Please design the plate that closes one end of the transformer tank's folded floor tray. We need 300 a year.

Take the middle of the tray's floor as datum. The tray is 4 mm steel, 602 mm wide inside, with 5 mm inside radii where its floor turns up into the sides; the sides end 156 mm above the floor. A cooling wall of 1.5 mm sheet laps the plate's outer face from 146 mm up and is welded there. Our welders accept at most three times the thinner sheet's thickness at such a seam. A stiffening frame is welded across the outer face 119 mm up.

An oil sampling socket, 40 mm across, passes through on the centreline, 46 mm up, and is welded in.

Hot oil lies inside, weather outside. The pressure reaches 50 kPa, and every seam must be oil-tight.

The plate is a flat blank of mild steel S235, laser-cut in one go with its hole, and needs no fold.

Thickness comes from the seam to the 1.5 mm wall: 4.5 mm is the most allowed, so I take 4 mm, the same as the tray. Between floor and frame the plate spans 119 mm. At 50 kPa, held at both edges, it sees 0.05 × 119² / (2 × 4²) = 22 MPa.

It is 601.7 mm wide, which leaves 0.3 mm in the tray for fitting. Its two lower corners have 5 mm radii to follow the tray's bends, so the weld gap stays even round the corner. It is 156 mm high and ends level with the tray's sides, which gives the cooling wall a 10 mm lap.

The hole is 40.3 mm across, 46 mm up, so the socket slips in and is welded all round.

The model, in build123d:

```python
"""Tray end, from the middle of its lower edge: the tray's floor is z = 0 and the plate's outer face x = 0.
FLOOR_Z, FIN_Z0 and SAMPLE_Z are heights above the ground, which lies 124 mm below that floor."""

from build123d import *

WELD_PLAY = 0.3  # a hole is so much wider than what is welded into it
SKID_H = 120
TANK_Y = 305
TRAY_T, TRAY_R = 4, 5  # what a fin wall is welded to is at most three times as thick as its sheet
FLOOR_Z = SKID_H + TRAY_T
FIN_Z0 = 280
PORT_D = 40
SAMPLE_Z = 170
hole = PORT_D
z = SAMPLE_Z

with BuildPart() as p:
    with BuildSketch(Plane.YZ) as s:
        Rectangle(2 * (TANK_Y - TRAY_T) - WELD_PLAY, FIN_Z0 - FLOOR_Z, align=(Align.CENTER, Align.MIN))
        fillet(s.vertices().group_by(Axis.Y)[0], TRAY_R)
        with Locations((0, z - FLOOR_Z)):
            Circle((hole + WELD_PLAY) / 2, mode=Mode.SUBTRACT)
    extrude(amount=TRAY_T)

result = p.part
```
